An ultrasonic head shakes this probe along its axis at 20 kHz; the probe enlarges the motion and delivers it to a liquid. Datum: the flat joint face at its top.

The head's end is Ø15.9, with a 1/4-28 UNF socket tapped 12 deep and countersunk to Ø7. It moves 22 µm peak to peak; the tip must move at least 150. The probe must resonate at 20 kHz by itself, so that the joint lies where the motion is greatest.

Users tighten it to 10 N m with a 7/16 in (11.1 mm) wrench. The tip goes through a 17.5 mm neck to within 5 mm of the floor of a vial 94 deep inside.

It meets water and 70% ethanol and is autoclaved at 121 °C. Cavitation erodes it, so it is a spare part as well; plan 1,500 a year for new units.

At 20 kHz a half wave in titanium is 5,070 / 40,000 = 127 mm. Stepped for gain it becomes 138: Ø12.7 × 44, Ø6.35 × 46, Ø3.2 × 48. Following the wave through the steps gives a gain of about 8, so 22 µm becomes some 180. The two thin steps, 94 long, reach the vial's floor.

At 180 µm the root of the last step sees about 236 MPa, alternating. Titanium grade 5 endures some 500 and shrugs off the autoclave; stainless steel would fatigue. Radii of 3 and 1.5 ease the two corners.

The stud is turned in one piece with the probe, 9.5 long, so it can't bottom in the socket. A Ø5.2 relief lets the joint faces close. At 10 N m the stud pulls 10 / (0.2 × 6.35 mm) = 7.9 kN, or 370 MPa in the relief.

Flats 11 apart are milled on the thick step, where the stress is low. The surface is polished, since scratches start cracks.

The model, in build123d:

```python
"""Probe. The joint face lies at z = 0, the stud above it."""

from build123d import *

STUD_D = 6.35
STUD_L = 9.5
STUD_RELIEF_D = 5.2
STUD_RELIEF_L = 2
STEPS = [(12.7, 44), (6.35, 46), (3.2, 48)]  # diameter and length: a half wave at 20 kHz, gain 8
STEP_R, PROBE_FLATS, PROBE_FLAT_Z, PROBE_FLAT_L = (3, 1.5), 11, 6, 10  # flats for a 7/16 in wrench
PROBE_L = sum(length for _, length in STEPS)
UP = (Align.CENTER, Align.CENTER, Align.MIN)


def turned(*points):
    """A solid of revolution about z, from (diameter, z) corners."""
    with BuildPart() as part:
        with BuildSketch(Plane.XZ):
            Polygon(*[(d / 2, z) for d, z in points], align=None)
        revolve(axis=Axis.Z)
    return part.part


def rims(part, d, z):
    """The round edges of that diameter at that height."""
    return [e for e in part.edges().filter_by(GeomType.CIRCLE) if abs(e.radius - d / 2) < 1e-3 and abs(e.arc_center.Z - z) < 1e-3]


def flats(width, z, length):
    """What two wrench flats take off a round bar."""
    with BuildPart() as part, Locations((0, 0, z)), GridLocations(width + 5, 0, 2, 1):
        Box(5, 20, length, align=UP)
    return part.part


(d1, l1), (d2, l2), (d3, _) = STEPS
with BuildPart() as part:
    add(turned((0, STUD_L), (STUD_D, STUD_L), (STUD_D, STUD_RELIEF_L), (STUD_RELIEF_D, STUD_RELIEF_L), (STUD_RELIEF_D, 0), (d1, 0), (d1, -l1),
               (d2, -l1), (d2, -l1 - l2), (d3, -l1 - l2), (d3, -PROBE_L), (0, -PROBE_L)))
    fillet(rims(part, d2, -l1), STEP_R[0])
    fillet(rims(part, d3, -l1 - l2), STEP_R[1])
    chamfer(rims(part, STUD_D, STUD_L), 0.8)
    add(flats(PROBE_FLATS, -PROBE_FLAT_Z - PROBE_FLAT_L, PROBE_FLAT_L), mode=Mode.SUBTRACT)

result = part.part
```
